Design the moving half of a drone arm's fold. With the arm open, the datum is the middle of the fixed stub's mouth: x outward, y towards the latch, z up.

- Hinge: a 12 mm vertical pin at (0, -32), in a fork 46.2 mm high inside, whose cheeks reach out to x 13 and whose floor lies at x -17.5 up to y -10 and at x 0 beyond. Two bushes, 14 mm outside and 11 mm long under 1 mm flanges, run on it. The arm folds up to 131 degrees.
- Arm: carbon tube 60 x 54 mm with a glass outer ply, starting at x 28.
- Latch: a lever's nose, radius 5 and 16 mm high, pulls towards the stub at (22.2, 46.5) with 1.2 kN.
- Stop: a 12.6 mm plunger pushes outward at y 29 with 1.5 kN, on a face at x 0.8.
- Cables: a 20 mm bundle at y 2, in a liner with 2 mm walls.
- Safety catch: a saddle bored 66 mm, riveted on the latch side at x 74.5 and 87.5.

The rotors lift 636 N at x 600. It works in rain. 320 a year.

636 N at 600 mm puts 382 N m on one pin. The bushes' centres are about 33 mm apart, so each is pulled with 11.6 kN. That load, in a knuckle with 6 mm of wall round the bush, is why I choose 7075-T6: over the bush's 11 mm the wall sees about 88 MPa, before any stress rise at the bore.

The knuckle is 44 mm high. With two flanges it fills the fork to 0.2 mm, so no washers are needed.

The tube is bonded 72 mm deep in a sleeve of 66 mm outside and 60.2 mm bore, and riveted above and below. Carbon corrodes aluminium in rain, so the socket is anodised and the tube's glass ply lies between them; the tube's cut end and the rivets are set in the glue too. Between sleeve and hinge a window 34 x 30 mm passes the lined cables and leaves 7 mm of metal over and under it.

The latch pulls on a 16 mm high lug with a round seat, 0.1 mm larger in radius than the nose. Everything is milled from one block, so pin, seat and tube keep their places.

The part in CadQuery (millimetres):

```python
"""Arm socket."""

import math
import cadquery as cq

WINDOW = (34, 30, 6.5)
WINDOW_Y = 5
PIN_Y = -32
KNUCKLE_R = 13
KNUCKLE_H = 44
BUSH_D = 14
BLOCK_L, SLEEVE_D, SLEEVE_END, TUBE_START, ARM_RIVET = 20, 66, 100, 28, 62
ARM_D = 60
BOND = 0.2
LINK_PIVOT = (-12, 42)
LINK_L = 62
LUG_H = 16
SEAT_PLAY = 0.1
STRUT = 28
NOSE_R = 5
LINK_SHUT = 1
LEVER_SHUT = -8
NOSE = (-STRUT * math.cos(math.radians(LEVER_SHUT)), -STRUT * math.sin(math.radians(LEVER_SHUT)))
CATCH = (
    cq.Location(cq.Vector(*LINK_PIVOT, 0), cq.Vector(0, 0, 1), LINK_SHUT)
    * cq.Location(cq.Vector(LINK_L + NOSE[0], NOSE[1], 0))
).toTuple()[0]
CATCH_EDGE = CATCH[1] + 7
STOP_GAP = 0.8
KEEPER_X = 81
KEEPER_RIVETS = (-6.5, 6.5)
RIVET_HOLE = 4.9
SMALL_RIVET_HOLE = 3.3


def touch(x, y, side):
    """Where the tangent from (x, y) meets the knuckle; side is 1 for the upper one, -1 for the lower."""
    angle = math.atan2(y - PIN_Y, x) + side * math.acos(KNUCKLE_R / math.hypot(x, y - PIN_Y))
    return KNUCKLE_R * math.cos(angle), PIN_Y + KNUCKLE_R * math.sin(angle)


half, flank = KNUCKLE_H / 2, SLEEVE_D / 2 + 0.5
low, high = (BLOCK_L, PIN_Y - 6), (BLOCK_L, PIN_Y + 2)

block = (
    cq.Workplane("XY")
    .center((BLOCK_L + STOP_GAP) / 2, (flank + PIN_Y) / 2)
    .rect(BLOCK_L - STOP_GAP, flank - PIN_Y)
    .extrude(half, both=True)
)
knuckle = (
    cq.Workplane("XY")
    .moveTo(*touch(*low, -1))
    .lineTo(*low)
    .lineTo(*high)
    .lineTo(*touch(*high, 1))
    .threePointArc((-KNUCKLE_R, PIN_Y), touch(*low, -1))
    .close()
    .extrude(half, both=True)
)
pin_hole = cq.Workplane("XY").center(0, PIN_Y).circle(BUSH_D / 2).extrude(KNUCKLE_H, both=True)
block = (
    block.union(knuckle)
    .cut(pin_hole)
    .faces("|Z")
    .edges(cq.selectors.RadiusNthSelector(0))
    .chamfer(0.5)
)
block = (
    block.edges("|Z")
    .edges(cq.selectors.NearestToPointSelector((STOP_GAP, PIN_Y + KNUCKLE_R, 0)))
    .fillet(6.5)
)

lug = (
    cq.Workplane("XY")
    .polyline([(2, 29), (BLOCK_L, 29), (BLOCK_L, CATCH[1]), (BLOCK_L - 1.5, CATCH_EDGE), (2, CATCH_EDGE)])
    .close()
    .extrude(LUG_H / 2, both=True)
    .edges("|Z")
    .edges(cq.selectors.NearestToPointSelector((2, CATCH_EDGE, 0)))
    .fillet(3)
)
# seat for the lever's nose
seat = (
    cq.Workplane("XY")
    .center(CATCH[0] + SEAT_PLAY, CATCH[1])
    .circle(NOSE_R + SEAT_PLAY)
    .extrude(LUG_H, both=True)
)

sleeve = (
    cq.Workplane("YZ", origin=(BLOCK_L, 0, 0))
    .circle(SLEEVE_D / 2)
    .extrude(SLEEVE_END - BLOCK_L)
    .faces(">X")
    .workplane()
    .hole(ARM_D + BOND, SLEEVE_END - TUBE_START)
    .faces(">X")
    .edges(cq.selectors.RadiusNthSelector(0))
    .chamfer(0.5)
)

window = (
    cq.Workplane("YZ")
    .center(WINDOW_Y, 0)
    .rect(WINDOW[0], WINDOW[1])
    .extrude(TUBE_START)
    .edges("|X")
    .fillet(WINDOW[2])
)
arm_rivet = cq.Workplane("XY").center(ARM_RIVET, 0).circle(RIVET_HOLE / 2).extrude(SLEEVE_D, both=True)
keeper_rivets = (
    cq.Workplane("XZ")
    .pushPoints([(KEEPER_X + x, 0) for x in KEEPER_RIVETS])
    .circle(SMALL_RIVET_HOLE / 2)
    .extrude(-SLEEVE_D)
)

result = (
    block.union(lug.cut(seat))
    .union(sleeve)
    .cut(window)
    .cut(arm_rivet)
    .cut(keeper_rivets)
)
```
